Inside a robot's forearm, a hollow shaft carries up to 85 N m at 1,020 rpm from a gear wheel to a reducer, while a 35 mm shaft turns freely inside it. Measured forward from the rear face of its 6010 bearing (50 × 80 × 16 mm), which must be held against moving forward on the shaft, the wheel's keyed 50 mm bore spans −48 to 0, a 50 mm lip seal runs at 640 to 648 and is slipped on from the front over a thin fitting sleeve, and the reducer's keyed 50 mm bore spans 675 to 725 and is closed by a ledge; another bearing begins just behind −48. Both hubs have keyways 14 mm wide and 2.1 mm deep, and 3,000 shafts are needed a year.

Every neighbour has a 50 mm bore, so the shaft can be one straight tube, sawn from bright C45 stock and ground over its length. A 38 mm bore leaves 1.5 mm round the inner shaft and a 6 mm wall.

Twist is no worry: 85,000 / 16,400 mm³ = 5 MPa. The keys matter more. A normal key seat would nearly break through the wall, so I use low keys, 14 × 6 × 40 mm, sunk 4 mm, which leaves 2 mm below them. Each bears 3.4 kN on 26 × 2 mm, or 65 MPa.

A straight tube has no shoulder, so a circlip groove of 47 mm in front of the bearing makes the stop. The shaft is 770 mm long and ends 2 mm short of the rear bearing and 1 mm short of the reducer's ledge. Its front tip tapers by 1.8 mm over 5 mm for the seal's lip. The edges of the front key seat would cut that lip, so the fitting sleeve carries it past them, and the key goes in afterwards.

Bright C45 alone is too soft under the seal. The lip rubs at π × 0.05 × 1,020 / 60 = 2.7 m/s and needs a track of at least 45 HRC, where this steel has under 30. So the stretch from 635 to 653 is induction-hardened to 55 HRC before grinding, 1 to 2 mm deep in the 6 mm wall. It ends 23 mm short of the front key seat, which stays soft for milling.

The part in build123d (millimetres):

```python
"""J4 shaft, along z with forward as +z; the rear face of its 6010 bearing lies at z = 250."""

import math
from collections import namedtuple
from build123d import *

Gear = namedtuple("Gear", "module teeth start end outside inside key")
FOREARM = 1280
LEAD = 0.6  # lead-in of seats, spigots and shafts
SHAFT_LEAD, SEAL_LEAD = (0.9, 2), (1.8, 5)  # deep and long, where a bearing or a seal's lip goes on
TIGHT = 0.008  # k5 on shafts that carry bearings
PRESS = 0.001  # a keyed hub's ground bore under size, as a part of it
SEAT = 0.004  # K6: a seat under its bearing's outer ring; both fits take 9 of the 13 to 28 microns of the smallest C3 clearance
TURNING_SEAT = 0.011  # M6: a seat that turns under the load, where the outer ring would creep
Motor = namedtuple("Motor", "side across length plate pilot holes screw shaft reach key key_top")
BIG = Motor(side=174, across=172, length=228, plate=20, pilot=114.3, holes=200, screw=12, shaft=35, reach=79, key=10, key_top=20.5)
SMALL = Motor(side=130, across=126, length=190, plate=14, pilot=110, holes=145, screw=8, shaft=24, reach=46, key=8, key_top=15)
COLLAR = 8
TEETH = {"J1": (31, 90), "J4": (24, 70), "J5": (32, 62), "J6": (32, 62)}
J1_MODULE = 3
WRIST_MODULE = 2
SIDE_TEETH = 55
Key = namedtuple("Key", "name wide high long seat way")
KEYS = {20: Key("Key", 6, 6, 16, 3.5, 2.8), 35: Key("J5 key", 10, 6, 20, 3.7, 2.4), 50: Key("J4 key", 14, 6, 40, 4, 2.1)}  # DIN 6885 A; the tubes take the low form of its part 3
SLIDING_KEYS = {d: KEYS[d]._replace(name=f"{joint} sliding key", long=25) for joint, d in (("J5", 35), ("J6", 20))}
SHAFT_CLIPS = {20: (1.2, 19, 1.3), 50: (2, 47, 2.15)}  # DIN 471: thickness, and the groove's diameter and width
BEARINGS = {"6004": (20, 42, 12), "6007": (35, 62, 14), "6804": (20, 32, 7), "6816": (80, 100, 10), "6902": (15, 28, 7),
            "6211 2RS": (55, 100, 21),  # greased for life, as it stands above the J1 grease: 3400 rpm of the 4300 that its seals bear
            "6004 2RS": (20, 42, 12), "6007 2RS": (35, 62, 14), "6010 2RS": (50, 80, 16)}  # the sealed ones keep the grease in the elbow's gearbox


def hub_bore(d, start, end):
    return [(d * (1 - PRESS) / 2, level) for level in (start, end)]


def seat_bore(size, start, end):
    return [((BEARINGS[size][1] - TURNING_SEAT) / 2, level) for level in (start, end)]


def pinion(joint, module, motor, hub, start, end, length, journal=()):
    tip = module * (TEETH[joint][0] + 2) / 2
    outside = [(hub, COLLAR), *(journal or [(hub, start)]), (tip, start), (tip, end)] + [(hub, end), (hub, length)] * (length > end)
    return Gear(module, TEETH[joint][0], start, end, outside, [(motor.shaft / 2, COLLAR), (motor.shaft / 2, length)], (motor.key, motor.key_top + 0.3))


def key_way(bore):
    key = KEYS[round(bore)]
    return key.wide, round(bore) / 2 + key.way


def wheel(module, teeth, face, hub, inside, keyed=True, collar=()):
    tip = module * (teeth + 2) / 2
    return Gear(module, teeth, *face, [*collar, (tip, face[0]), (tip, face[1]), *hub], inside, key_way(2 * min(inside)[0]) if keyed else None)


J1_SHOULDER, J1_JOURNAL = 132, (BEARINGS["6211 2RS"][0] + TIGHT) / 2  # the two long pinions have a bearing beside their teeth
GEARS = {
    "J1 pinion": pinion("J1", J1_MODULE, BIG, 26.5, 139, 173, 173, [(26.5, 108), (J1_JOURNAL, 108), (J1_JOURNAL, J1_SHOULDER), (33, J1_SHOULDER), (33, 139)]),
    "J4 pinion": pinion("J4", WRIST_MODULE, SMALL, 20, 82, 104, 104),
    "J5 pinion": pinion("J5", WRIST_MODULE, SMALL, 20, 46, 66, 66),
    "J6 pinion": pinion("J6", WRIST_MODULE, SMALL, 20, 24, 44, 48),
    "Centre gear": wheel(J1_MODULE, TEETH["J1"][1], (0, 30), [], [(56, 0), (56, 14), (105, 14), (105, 30)], keyed=False),
    "J4 wheel": wheel(WRIST_MODULE, TEETH["J4"][1], (83, 103), [(38, 103), (38, 143), (29, 143), (29, 145)], seat_bore("6007 2RS", 76, 97) + hub_bore(50, 97, 145), collar=[(38, 76), (38, 83)]),
    "J5 wheel": wheel(WRIST_MODULE, TEETH["J5"][1], (47, 65), [(28, 65), (28, 79.5), (21.5, 79.5), (21.5, 83)], seat_bore("6004 2RS", 42, 59) + hub_bore(35, 59, 83), collar=[(28, 42), (28, 47)]),
    "J6 wheel": wheel(WRIST_MODULE, TEETH["J6"][1], (25, 41), [(18, 41), (18, 44), (14, 44), (14, 47)], hub_bore(20, 25, 47)),
    "Side gear": wheel(WRIST_MODULE, SIDE_TEETH, (0, 18), [(18, 18), (18, 29), (14, 29), (14, 32)], hub_bore(20, 0, 32)),
}
Mitre = namedtuple("Mitre", "module teeth face hub inside")
SHIM_T = 1
J6_MITRE = Mitre(2.5, 22, 12, [(17, 31), (17, 41)], [((20 - SEAT) / 2, level) for level in (21, 41)])  # 680 MPa on the flanks at rated torque, 970 at the peak
MOTOR_FACE = 105
J4_BEARING_X = MOTOR_FACE + GEARS["J4 wheel"].inside[-1][1]
SIDE_BEARINGS, SIDE_GEAR_Y = (42, 94), 138
J5_JOINT = -214
J6_JOINT = -189
Shaft = namedtuple("Shaft", "d bore start end keys stop slide", defaults=[None, None])
SHAFTS = {
    "J4 shaft": Shaft(50, 38, MOTOR_FACE + 99, 974, (MOTOR_FACE + 123, 946), J4_BEARING_X + BEARINGS["6010 2RS"][2]),
    "J5 shaft": Shaft(35, 23, MOTOR_FACE + 60, FOREARM + J5_JOINT, (MOTOR_FACE + 72.5,), slide=FOREARM + J5_JOINT - 16),
    "J6 shaft": Shaft(20, 0, MOTOR_FACE + 25, FOREARM + J6_JOINT - 1, (MOTOR_FACE + 36.5, FOREARM + J6_JOINT - 13)),
    "J6 stub": Shaft(20, 0, J6_JOINT + 1, -21, (-32.5,), -J6_MITRE.hub[-1][1] - SHIM_T - BEARINGS["6004"][2], J6_JOINT + 15.5),
    "Side shaft": Shaft(20, 0, 21, SIDE_GEAR_Y, (32.5, SIDE_GEAR_Y - 12), SIDE_BEARINGS[1]),
}
SHAFT_COLLAR = 26
SIDE_GAP = SIDE_BEARINGS[1] - SIDE_BEARINGS[0] - BEARINGS["6004"][2]


def point(axis, level, spot=(0, 0)):
    u, v = spot
    return Vector({"X": (level, u, v), "Y": (u, level, v), "Z": (u, v, level)}[axis[-1]])


def across(axis, level):
    return {"X": Plane.YZ.offset(level), "Y": Plane.XZ.offset(-level), "Z": Plane.XY.offset(level)}[axis]


def rounds(corners):
    """Each corner as the start, middle and end of its arc, and the radius, positive where it turns left."""
    arcs = []
    for before, (u, v, *r), after in zip([corners[-1], *corners], corners, [*corners[1:], corners[0]]):
        here = Vector(u, v)
        if not r or not r[0]:
            arcs.append((here, here, here, 0))
            continue
        back, on = (Vector(*before[:2]) - here).normalized(), (Vector(*after[:2]) - here).normalized()
        half = math.acos(back.dot(on)) / 2
        leg, rise = r[0] / math.tan(half), r[0] / math.sin(half) - r[0]
        arcs.append((here + back * leg, here + (back + on).normalized() * rise, here + on * leg, math.copysign(r[0], on.cross(back).Z)))
    return arcs


def outline(plane, corners):
    arcs = rounds(corners)
    with BuildSketch(plane) as sketch:
        with BuildLine():
            for (start, middle, end, r), following in zip(arcs, [*arcs[1:], arcs[0]]):
                if r:
                    ThreePointArc(start, middle, end)
                Line(end, following[0])
        make_face()
    return sketch.sketch


def turned(axis, profile, spot=(0, 0)):
    """A profile revolved about an axis through the spot."""
    origin, out = point(axis, 0, spot), point(axis, 0, (0, -1))
    with BuildPart() as body:
        revolve(outline(Plane(origin, x_dir=out, z_dir=out.cross(point(axis, 1))), profile), Axis(origin, point(axis, 1)))
    return body.part


def broken(side, outward, lead=LEAD):
    """One side of a turned piece, listed toward +z, with a lead-in on every edge that stands out."""
    steps = [(side[0][0] - outward, side[0][1]), *side, (side[-1][0] - outward, side[-1][1])]
    points = []
    for (r0, z0), (r, z), (r1, z1) in zip(steps, steps[1:], steps[2:]):
        if r and z0 == z and (r - r0) * outward > lead:
            points += [(r - outward * lead, z), (r, z + lead)]
        elif r and z1 == z and (r - r1) * outward > lead:
            points += [(r, z - lead), (r - outward * lead, z)]
        else:
            points.append((r, z))
    return points


def key_block(d, middle, sizes=KEYS):
    """A parallel key as it lies in a shaft along z, on the +x side."""
    size = sizes[d]
    with BuildPart() as key:
        with BuildSketch(across("X", d / 2 - size.seat)):
            with Locations((0, middle)):
                SlotOverall(size.long, size.wide, rotation=90)
        extrude(amount=size.high)
    return key.part


def key_seats(shaft):
    return [(middle, KEYS) for middle in shaft.keys] + [(shaft.slide, SLIDING_KEYS)] * bool(shaft.slide)


def inward(shaft):
    """The way from a shaft's bearing stop toward its middle."""
    return math.copysign(1, shaft.start + shaft.end - 2 * shaft.stop)


def shaft_outside(name):
    shaft = SHAFTS[name]
    r, (deep, long), (front_deep, front_long) = (shaft.d + TIGHT) / 2, SHAFT_LEAD, SEAL_LEAD if name == "J4 shaft" else SHAFT_LEAD
    stop = []
    if shaft.stop:
        d, wide = (SHAFT_COLLAR, SIDE_GAP) if name == "Side shaft" else SHAFT_CLIPS[shaft.d][1:]
        low, high = sorted((shaft.stop, shaft.stop + inward(shaft) * wide))
        land = [(d / 2, low), (d / 2, high)]
        stop = [(r, low), *(broken(land, 1) if d > shaft.d else land), (r, high)]
    return [(r - deep, shaft.start), (r, shaft.start + long), *stop, (r, shaft.end - front_long), (r - front_deep, shaft.end)]


# bright C45; from z = 885 to 903, under the seal's lip, induction-hardened to 55 HRC before grinding
name = "J4 shaft"

shaft = SHAFTS[name]
with BuildPart() as piece:
    add(turned("Z", [(shaft.bore / 2, shaft.start), *shaft_outside(name), (shaft.bore / 2, shaft.end)]))
    add([key_block(shaft.d, *seat) for seat in key_seats(shaft)], mode=Mode.SUBTRACT)

result = piece.part
```
